- Function: takes the drive from a servo motor's pinion to the inner of two nested shafts in a robot's elbow.
- Measure from the front face of the pinion's teeth, positive toward the motor.
- Pinion: module 2, 25 teeth, from 0 to 14 mm, axis 54 mm away.
- Shaft: 12 mm, ending at 24 mm, with a 4 mm key that stands 1.5 mm proud from 5 to 19 mm.
- In front: another gear, turning at a different speed, ends at -2 mm.
- Behind: a plate begins at 16 mm; round the shaft it has a recess 40 mm across, its floor at 26 mm. The plate is fitted last.
- Peak torque 9.3 N m, up to 3,325 rpm, both ways, in grease.
- 300 a year.

A 54 mm centre distance and 25 teeth on the pinion leave 29 teeth here, 62 mm over the tips. They are 12 mm wide and start at the datum, so they lie wholly within the pinion's 14 mm and 2 mm clear of the gear in front.

That width alone would be a short seat on the shaft. A 28 mm hub therefore runs on another 12 mm into the plate's recess, ends flush with the shaft and stays 2 mm off the recess's floor. It also gives the M5 set screw a place behind the teeth, opposite the key and within reach until the plate goes on.

The key passes 9.3 N m / 6 mm = 1.55 kN, about 100 MPa on its flank. The gear is turned and hobbed from 16MnCr5 and case-hardened for wear; then the bore is ground.

The part in build123d (millimetres):

```python
"""Core gear."""

import math
from collections import namedtuple
from build123d import *

X, Y, Z = Vector(1, 0, 0), Vector(0, 1, 0), Vector(0, 0, 1)
PITCH = {3: 0.5, 4: 0.7, 5: 0.8, 6: 1, 8: 1.25, 10: 1.5, 12: 1.75, 13.16: 1.337, 16: 2, 20: 2.5}
CLEAR = {3: 3.4, 4: 4.5, 5: 5.5, 6: 6.6, 8: 9, 10: 11, 12: 13.5, 16: 17.5, 20: 22}
COUNTERSINK = 2.24  # ISO 10642: the head across, in diameters
KEY = {12: (4, 1.8), 14: (5, 2.3), 15: (5, 2.3), 24: (8, 3.3), 30: (8, 3.3)}  # DIN 6885: width, depth in the hub
LEAD_IN = 0.8
Bore = namedtuple("Bore", "name floor d height rough kind", defaults=(0, "clear"))  # kind: clear, fit or face
Flat = namedtuple("Flat", "name floor length width height cutter")
Holes = namedtuple("Holes", "name mouth points d depth kind sink", defaults=("through", None))
Turned = namedtuple("Turned", "start outside inside groove cone flare", defaults=((), None, None, None))  # steps of (diameter, up to z); cone, flare: radial, long
Gear = namedtuple("Gear", "teeth face blank bore set_screw cuts", defaults=(None, ()))


def at(origin, up=Z, along=None):
    """A work plane."""
    return Plane(origin, along or (Y if abs(Vector(up).X) > 0.999 else X), up)


def polar(radius, degrees):
    return radius * math.cos(math.radians(degrees)), radius * math.sin(math.radians(degrees))


MODULE = 2
BACKLASH = 0.05
CORE_GEAR = Gear(29, (0, 12), Turned(0, [(62, 12), (28, 24)], [(12, 24)]), 12, 18)


def outline(points):
    """A face through corners (x, y), or (x, y, radius) where one is rounded."""
    corners, edges = [], []
    for k, point in enumerate(points):
        before, here, after = (Vector(*p[:2]) for p in (points[k - 1], point, points[(k + 1) % len(points)]))
        a, b = (before - here).normalized(), (after - here).normalized()
        if len(point) == 2:
            corners.append([here])
            continue
        half, radius = math.radians(a.get_angle(b)) / 2, point[2]
        corners.append([here + a * (radius / math.tan(half)), here + (a + b).normalized() * (radius / math.sin(half) - radius), here + b * (radius / math.tan(half))])
    for corner, following in zip(corners, corners[1:] + corners[:1]):
        if len(corner) == 3:
            edges.append(Edge.make_three_point_arc(*corner))
        edges.append(Edge.make_line(corner[-1], following[0]))
    return Face(Wire(edges))


def spun(points, plane=Plane.XY, angle=360):
    """A half section (r, z) revolved about the plane's z; a sector lies evenly about its x."""
    return plane.location * Solid.revolve(Plane.XZ * outline(points), angle, Axis.Z).rotate(Axis.Z, -angle / 2)


def oblong(x0, x1, y0, y1, radius):
    return [(x0, y0, radius), (x1, y0, radius), (x1, y1, radius), (x0, y1, radius)]


def turned_lines(piece, edge=0.5):
    """Outer and inner line (r, z) of a turned piece, with a lead-in on every free edge."""
    def line(steps, way):
        points, low = [], piece.start
        for k, (d, high) in enumerate(steps):
            for z, other, inward in ((low, k - 1, 1), (high, k + 1, -1)):
                free = (d - steps[other][0]) * way / 2 if 0 <= other < len(steps) else 1
                cut = min(edge, (high - low) / 3) if free > edge and d else 0
                points += [(d / 2 - way * cut, z), (d / 2, z + inward * cut)][::inward] if cut else [(d / 2, z)]
            low = high
        return points
    end = piece.outside[-1][1]
    outer, inner = line(piece.outside, 1), line(piece.inside, -1) or [(0, piece.start), (0, end)]
    if piece.cone:
        outer[:2] = [(outer[1][0] - piece.cone[0], piece.start), (outer[1][0], piece.start + piece.cone[1])]
    if piece.flare:
        r, (wider, length) = inner[1][0], piece.flare
        inner = [(r + wider, piece.start), (r, piece.start + length), (r, end - length), (r + wider, end)]
    return outer, inner


def half_section(piece, edge=0.5):
    outer, inner = turned_lines(piece, edge)
    return Plane.XZ * outline(outer + inner[::-1])


def tap_drill(size):
    return round(size - PITCH[size], 1)


def countersink(holes):
    return round(COUNTERSINK * next(size for size, clear in CLEAR.items() if clear == holes.d), 2)


def hole_section(holes):
    r, depth = holes.d / 2, holes.depth
    if holes.kind == "tap":
        core, floor = tap_drill(holes.d) / 2, depth + 2 * PITCH[holes.d]
        return [(0, 0), (0, -floor), (core, -floor), (core, -depth), (r, -depth), (r, 0)]
    if holes.kind == "ream":
        return [(0, 0), (0, -depth - 1), (r - 0.1, -depth - 1), (r - 0.1, -depth), (r, -depth), (r, 0)]
    mouth = [(r, -holes.sink[1]), (holes.sink[0] / 2, -holes.sink[1]), (holes.sink[0] / 2, 0)] if holes.sink else [(r, 0)]
    if "countersunk" in holes.kind:
        mouth = [(r, r - countersink(holes) / 2), (countersink(holes) / 2, 0)]
    return [(0, 0), (0, -depth), (r, -depth), *mouth]


def machine(cuts):
    """Takes seats, flats and holes out of the piece that is being built."""
    for cut in cuts:
        if isinstance(cut, Flat):
            shape = oblong(-cut.length / 2, cut.length / 2, -cut.width / 2, cut.width / 2, cut.cutter / 2)
            extrude(cut.floor * outline(shape), cut.height, dir=cut.floor.z_dir, mode=Mode.SUBTRACT)
        elif isinstance(cut, Bore):
            r, h = cut.d / 2, cut.height
            mouth = [(r, h - LEAD_IN), (r + LEAD_IN, h)] if cut.kind == "fit" else [(r, h)]
            add(spun([(0, 0), (r, 0), *mouth, (0, h)], cut.floor), mode=Mode.SUBTRACT)
    holes = [cut.mouth.location * Pos(x, y) * spun(hole_section(cut)) for cut in cuts if isinstance(cut, Holes) for x, y in cut.points]
    if holes:
        add(holes, mode=Mode.SUBTRACT)


def half_tooth(radius, pitch_radius, teeth):
    """Half the angle, in degrees, that a 20 degree involute tooth fills at a radius."""
    involute = lambda a: math.tan(a) - a
    base = pitch_radius * math.cos(math.radians(20))
    return math.degrees(math.pi / 2 / teeth - BACKLASH / 2 / pitch_radius + involute(math.radians(20)) - involute(math.acos(min(base / radius, 1))))


def tooth_gaps(teeth):
    """All that the hob takes from the rim; a tooth stands on +x."""
    r = MODULE * teeth / 2
    root, tip = r - 1.25 * MODULE, r + MODULE + 0.2
    foot = max(r * math.cos(math.radians(20)), root + 0.4)
    flank = lambda k, side: [polar(radius, 360 * k / teeth + side * half_tooth(radius, r, teeth)) for radius in (root, foot, (foot + tip) / 2, tip)]
    edges = []
    for k in range(teeth):
        up, down = flank(k, -1), flank(k, 1)[::-1]
        edges += [Edge.make_line(*up[:2]), Edge.make_three_point_arc(*up[1:]), Edge.make_line(up[3], down[0]),
                  Edge.make_three_point_arc(*down[:3]), Edge.make_line(*down[2:]), Edge.make_line(down[3], flank(k + 1, -1)[0])]
    return Face(Wire.make_circle(tip + 2), [Wire(edges)])


def keyway(bore):
    width, depth = KEY[bore]
    return outline([(0, -width / 2), (bore / 2 + depth, -width / 2), (bore / 2 + depth, width / 2), (0, width / 2)])


def set_screw_hole(gear):
    hub = next(d for d, z in gear.blank.outside if z > gear.set_screw) / 2
    return Holes("set screw", at((-hub, 0, gear.set_screw), -X), [(0, 0)], 5, hub - gear.bore / 2 + 1, "tap through")


gear = CORE_GEAR

with BuildPart() as wheel:
    revolve(half_section(gear.blank))
    extrude(Pos(0, 0, gear.face[0]) * tooth_gaps(gear.teeth), gear.face[1] - gear.face[0], dir=Z, mode=Mode.SUBTRACT)
    if gear.set_screw:
        extrude(keyway(gear.bore), 100, both=True, mode=Mode.SUBTRACT)
        machine([set_screw_hole(gear)])
    machine(gear.cuts)

result = wheel.part
```
